The elbow of a robot's boom is hollow, with a bearing and cables inside. It needs closing from below.

- The boss has a round recess in its underside, 214 mm across and 6 mm deep, round a 166 mm bore. Datum: the recess's centre.
- Four M6 threads, 14 mm deep, lie on a 181 mm circle, at 45° to the boom.
- The lid keeps spatter and grinding dust off the bearing, and carries no load.
- The hanging arm can swing close below, so nothing may stand out of the boss.
- It comes off to reach the cables, from underneath and with one hand free.
- 40 a year.

A flat disc does the job: S235, laser-cut, counterbored and painted, 213 mm across. The 1 mm of play lets it drop out once it is off its screws, even with paint on both parts.

At 6 mm it fills the recess, so the underside of the boss is flat. Thinner sheet would close the hole as well, but an M6 button head needs a counterbore 3.5 mm deep, and the extra thickness keeps the disc flat without a fold or rib.

Four M6 × 12 button-head screws reach 9.5 mm into the threads, plenty for a lid that carries only itself. Being round and equally spaced, it fits in any of four positions, which helps when it is held up from below.

With plain holes one free hand would not be enough: the disc would weigh 1.7 kg, and fall when that hand took out the last screw. So each screw hole is a keyhole: a 6.5 mm slot along the 181 mm circle, from the counterbore to a 12 mm hole 16 mm away, all four the same way round. Slackened by five turns, the screws keep 4.5 mm in the threads, and the lid, 1.6 kg with its keyholes, hangs on their heads. The hand then lifts it clear of them, turns it 10° anticlockwise and lowers it; the screws stay in the boss.

The keyholes are also why the heads aren't countersunk. Those would need 14 mm holes, which end only 0.5 mm outside the bore, whose edge is chamfered by as much, so dust could creep in there. The 12 mm holes end 1.5 mm outside the bore: even when the lid lies 0.5 mm to one side, it covers 0.5 mm of the recess's floor between hole and chamfer.

CAD program (build123d, mm):

```python
"""Boss lid. Z points up through the recess's centre; the lid's underside lies at z = 2822, its height over the ground."""

from build123d import *

CLEAR = {2.5: 2.9, 3: 3.4, 4: 4.5, 5: 5.5, 6: 6.6, 8: 9, 10: 11, 12: 13.5, 16: 17.5}  # ISO 273 clearance holes
CAP_HEAD = {2.5: 4.5, 3: 5.5, 4: 7, 5: 8.5, 6: 10, 8: 13, 10: 16, 12: 18, 16: 24}  # ISO 4762
LOWER_BOSS = (2822, 2966)
X, Y, Z = Vector(1, 0, 0), Vector(0, 1, 0), Vector(0, 0, 1)
UP, DOWN = (Align.CENTER, Align.CENTER, Align.MIN), (Align.CENTER, Align.CENTER, Align.MAX)
CUT = Mode.SUBTRACT


def at(x=0, y=0, z=0, out=Z):
    """A place whose own z points along out."""
    return Plane((x, y, z), Y if abs(out.X) > 0.9 else X, out).location


def circle(diameter, count, z=0, out=Z, start=0):
    """Places on a bolt circle about Z."""
    return [Rot(0, 0, start + 360 * k / count) * at(diameter / 2, 0, z, out) for k in range(count)]


def lifted(places, height):
    return [place * Pos(0, 0, height) for place in places]


def bosses(places, diameter, height):
    with Locations(*places):
        Cylinder(diameter / 2, height, align=UP)


def holes(places, diameter, depth):
    """Holes that sink from their places. Threads are drawn at their major diameter."""
    with Locations(*places):
        Cylinder(diameter / 2, depth, align=DOWN, mode=CUT)


def counterbores(places, m, depth, sink):
    """Wide enough for button heads too."""
    holes(places, CLEAR[m], depth)
    holes(places, CAP_HEAD[m] + 1.2, sink)


LID_D, LID_T = 213, 6
LID_HOLES = circle(181, 4, LOWER_BOSS[0] + LID_T, -Z, 45)
HEAD_SINK, KEY_SLOT, KEY_END = 3.5, 6.5, 12  # depth of the counterbores, width of the keyholes' slots, and the holes that let the heads through
KEY_TURN = 10  # degrees; seen from below, the lid turns off anticlockwise
KEY_ENDS = circle(181, 4, LOWER_BOSS[0] + LID_T, -Z, 45 + KEY_TURN)


def key_slot():
    """The section of a keyhole's slot, on X."""
    with BuildSketch(Plane.XZ) as slot:
        with Locations((181 / 2, LOWER_BOSS[0] + LID_T / 2)):
            Rectangle(KEY_SLOT, LID_T)
    return slot.sketch

with BuildPart() as lid:
    bosses([at(z=LOWER_BOSS[0])], LID_D, LID_T)
    counterbores(lifted(LID_HOLES, LID_T), 6, LID_T, HEAD_SINK)
    holes(lifted(KEY_ENDS, LID_T), KEY_END, LID_T)
    for k in range(4):
        revolve(Rot(0, 0, 45 + 90 * k) * key_slot(), Axis.Z, KEY_TURN, mode=CUT)

result = lid.part
```
